Hands must be kept from the outer side of a generator's V-belt on a mower, 200 a year. Taking the crankshaft's axis as datum, the belt runs from a 157 mm pulley there to a 125 mm pulley 340 mm behind and 166 mm above; a level steel deck, its top 63 mm up and its front edge 254 mm back, is there to stand on. A 28 mm hole in the deck, 340 mm back and 47 mm outboard of the belt's middle, must let a motor's 26 mm plug through. The guard's outer face lies 37 mm outboard of the belt's middle, where the thin back of a neighbouring cover rests against it and is held by an M6 screw 131 mm back and 1 mm up; that cover screens everything ahead of 120 mm down to 13 mm below the crankshaft, but lower down its round edge ends 93 to 103 mm back. A roof strip over the belt will hang from the guard's sloping top, and the place is dusty and shaken by the engine.

Only one side of the belt is open to hands, so a flat plate will do. It is laser-cut from 3 mm S235 and welded to the deck along its foot; a folded box would add bends and hide the belt from inspection.

The outline follows the belt. Its top and lower edges slope with the two runs and stay about 15 mm or more beyond them, except at the tongue described below. Ahead of the deck the plate drops below deck level, because the lower run passes there on its way to the crankshaft. A 2 mm gap keeps this part clear of the deck's front edge.

The top levels off 244 mm above the crankshaft, over the generator's pulley, and its rear corner is rounded by 60 mm. A 6.6 mm hole takes the cover's M6 screw, and a square weld nut on the inner face takes its thread, so the cover steadies the plate's free front end. The straight sloping edge gives the roof strip a simple weld line.

Below the cover's screw a straight front edge would leave a gap to the cover, 17 to 27 mm wide, and fingers could reach the belt 29 mm behind it. So the plate has a tongue there, behind the cover's back, that reaches forward to 85 mm behind the crankshaft and stands from 48 mm below it up to its level. It laps the cover's edge by 5 mm or more, and the 157 mm pulley still draws off past it with 6 mm to spare. Its lower edge runs level, to pass 3 mm over the clutch's lead, and is still 6 mm beyond the belt where the cover takes over.

The foot covers 4 mm of the deck's 28 mm hole, which leaves 24 mm for a plug of 26 mm. That hole must move 7 mm outboard, to 54 mm from the belt's middle, before a guard is welded on, and the deck's designer is asked for it; 3 mm are then free beside the plate for its weld.

The model, in CadQuery:

```python
"""Belt guard. Stands on the bridge, whose top is the deck, and keeps hands from the generator's belt.

x runs inboard, y back and z up. The crankshaft's axis is at y = 5, z = 342, and the belt's middle at x = -145.
"""

import cadquery as cq

SHEET = 3.04
PLATE = 4.76
CLEAR = {3: 3.4, 4: 4.5, 5: 5.5, 6: 6.6, 8: 9, 10: 11, 12: 13.5}
SPROCKET = (345, 246)
BRIDGE_Z = 400
BRIDGE_W = 172
BELT_GUARD_X = -182
BELT_GUARD_TOP = ((125, 502), (305, 586))
COVER_EAR = (136, 343)
TONGUE = (90, 294, 342)  # its tip, foot and top; it closes the gap to the cover

deck, edge = BRIDGE_Z + PLATE, SPROCKET[0] - BRIDGE_W / 2 - 2
low, high = BELT_GUARD_TOP
tip, foot, top = TONGUE

# corners (y, z, radius)
corners = [
    (tip, foot, 5),
    (118, foot, 0),
    (edge, 370, 5),
    (edge, deck, 0),
    (412, deck, 0),
    (412, high[1], 60),
    (*high, 60),
    (*low, 4),
    (low[0], top, 5),
    (tip, top, 5),
]

guard = (
    cq.Workplane("YZ", origin=(BELT_GUARD_X, 0, 0))
    .polyline([(y, z) for y, z, r in corners])
    .close()
    .moveTo(*COVER_EAR)
    .circle(CLEAR[6] / 2)
    .extrude(SHEET)
)
for y, z, r in corners:
    if r:
        corner = cq.selectors.NearestToPointSelector((BELT_GUARD_X + SHEET / 2, y, z))
        guard = guard.edges("|X").edges(corner).fillet(r)

result = guard
```
